- End stop that keeps a screwed lock sleeve from coming off the gate of a dog-leash clip.
- Datum: the centre of a groove round the gate. Its floor is 6.3 mm in diameter, it is 0.7 mm wide, and the bar beside it is 6.6 mm.
- The ring is fitted from the bar's end, by hand, without tools that could mark the bar.
- The sleeve arrives from one side with a 6.9 mm bore and a 0.4 mm, 45° chamfer, driven by finger force on an M8 x 0.75 thread.
- It must stay in the groove without turning loose.
- Needed: 200,000 a year, for use in rain and salt.

The groove is only 0.15 mm deep, so the ring has to grip its floor. It is one open turn of 0.6 mm stainless 301 spring wire, 6.3 mm inside when seated, with a 20° gap.

It is coiled 0.2 mm smaller than the groove. Springing it over the 6.6 mm bar changes its mean radius from 3.35 to 3.6 mm. The strain is 0.3 × (1/3.35 − 1/3.6) = 0.6%, which hard spring wire takes without a set.

Seated, the ring is 7.5 mm outside and overlaps the sleeve's 6.9 mm bore by 0.3 mm all round. The round wire meets the sleeve's chamfer on its outer side, so the sleeve pushes it inward, into the groove.

The model, in OpenSCAD:

```openscad
// Stop ring.

$fn = 96;

ring_wire = 0.6;
ring_groove_d = 6.3;
ring_arc = 340;

module ring() {
    rotate_extrude(angle = ring_arc)
        translate([(ring_groove_d + ring_wire) / 2, 0])
            circle(d = ring_wire);
}

ring();
```
